- Drives a drone's sensor head from a small geared stepper, and stops the head at ±185° so that its cable cannot be wound up.
- Datum: the motor shaft's axis; z = 0 on the shaft's shoulder.
- Shaft: 2 mm, with a flat 0.7 mm from the axis, from z 0 to 2.9. With the head ahead, the flat faces +y, and the wheel's axis lies at 225° from +x, seen from above.
- Mating wheel: PA6, 28 teeth, module 0.5, 20°, profile shift -0.3, from z 0 to 2.9; centres 10 mm apart. Ratio wanted: about 2.3 to 1.
- On the wheel's top stand two pegs, 1.3 mm across, 5.6 mm from its axis, up to z 4.2. With the head ahead, they lie 160° to either side of the line to the pinion.
- Round the wheel's axis a fixed bush, 9.2 mm across, hangs down to z 3.1.
- A fixed pin above the shaft, 2 mm across and 0.28 mm off its axis, ends at z 4.5.
- Torque at the head: 0.01 N m at most. Speed there: 180°/s.
- 50,000 a year; no grease, little noise.

At the pinion the torque is 0.01 / 2.33 = 4.3 mN m, or 1.4 N on a tooth. Moulded PA6 carries that, but the wheel is PA6 too, and dry the two would wear faster and tend to squeak. The pinion must therefore be moulded in acetal (POM), which carries the load as well and runs quietly on PA6 without grease.

Twelve teeth give 28/12 = 2.33. So few teeth would be undercut at 20° unless shifted by 1 − 12/17.1 = 0.3, which is also what the wheel's -0.3 asks for at 10 mm centres.

The teeth are 3.2 mm high, 0.3 more than the wheel. On top lie two fingers, 1 mm thick and 1.6 wide, reaching 4.9 mm from the axis, which leaves 0.5 mm to the bush. They pass over the wheel's teeth but at the height of its pegs. The pinion makes 1.2 turns each way, and the fingers are set 74.5° to either side of the line that points away from the wheel, so that one meets a peg only at the end of the travel.

The bore is 1.94 mm with a flat, a press fit on the shaft, with a lead-in below. The top at z 4.2 leaves 0.3 mm under the pin, which keeps the pinion on.

The model, in OpenSCAD:

```openscad
// Turret pinion.

$fn = 96;

LEAD_IN = 0.3;
MODULE = 0.5;
PINION_TEETH = 12;
GEAR_SHIFT = 0.3;
GEAR_W = 2.9;
FINGER_W = 1.6;
FINGER_R = 4.9;
FINGER_ANGLE = 74.5;
STOP_H = 1.3;
STEPPER_ANGLE = 45;
STEPPER_SHAFT = 2;

function polar(radius, degrees) = radius * [cos(degrees), sin(degrees)];

// A round pin or bore with a flat on its +y side.
module keyed(d, flat, z0, z1) {
    translate([0, 0, z0])
        linear_extrude(z1 - z0)
            intersection() {
                circle(d = d);
                translate([-d, -d]) square([2 * d, d + flat]);
            }
}

// The lead-in of a bore that opens downward at z = 0.
module mouth(d) {
    translate([0, 0, -LEAD_IN])
        cylinder(h = 2.5 * LEAD_IN, r1 = d / 2 + 2 * LEAD_IN, r2 = d / 2 - 0.5 * LEAD_IN);
}

// Involute teeth of 20 degrees, with 0.24 module of backlash for the pair; one tooth points along turn.
module gear_outline(teeth, shift, turn) {
    pitch = MODULE * teeth / 2;
    angle = 20;
    base = pitch * cos(angle);
    tip = pitch + MODULE * (1 + shift);
    root = pitch - MODULE * (1.25 - shift);
    radii = [for (k = [0:4]) root + (tip - root) * k / 4];

    // Angles in degrees
    function involute(r) = let (a = acos(min(base / r, 1))) tan(a) * 180 / PI - a;
    function half(r) = (90 + (2 * shift * tan(angle) - 0.12) * 180 / PI) / teeth
        + involute(pitch) - involute(r);

    // Smooth flank through the half angles at radii i to j
    function flank(r, i = 0, j = 4) = i == j ? half(radii[i]) :
        ((r - radii[i]) * flank(r, i + 1, j) - (r - radii[j]) * flank(r, i, j - 1))
        / (radii[j] - radii[i]);

    steps = 16;
    side = [for (k = [0:steps]) let (r = root + (tip - root) * k / steps) [r, flank(r)]];

    polygon([for (k = [0:teeth - 1]) let (at = turn + 360 * k / teeth) each concat(
        [for (i = [0:steps]) polar(side[i][0], at - side[i][1])],
        [for (i = [steps:-1:0]) polar(side[i][0], at + side[i][1])]
    )]);
}

module finger() {
    hull()
        for (x = [FINGER_W / 2, FINGER_R - FINGER_W / 2])
            translate([x, 0]) circle(d = FINGER_W);
}

teeth = GEAR_W + 0.3;  // the fingers pass over the wheel

difference() {
    union() {
        linear_extrude(teeth)
            gear_outline(PINION_TEETH, GEAR_SHIFT, STEPPER_ANGLE + 180);
        translate([0, 0, teeth])
            linear_extrude(GEAR_W + STOP_H - teeth) {
                circle(r = 2.3);
                for (side = [1, -1])
                    rotate(STEPPER_ANGLE + side * FINGER_ANGLE) finger();
            }
    }
    keyed(STEPPER_SHAFT - 0.06, 0.67, -1, GEAR_W + STOP_H + 1);
    mouth(STEPPER_SHAFT - 0.2);
}
```
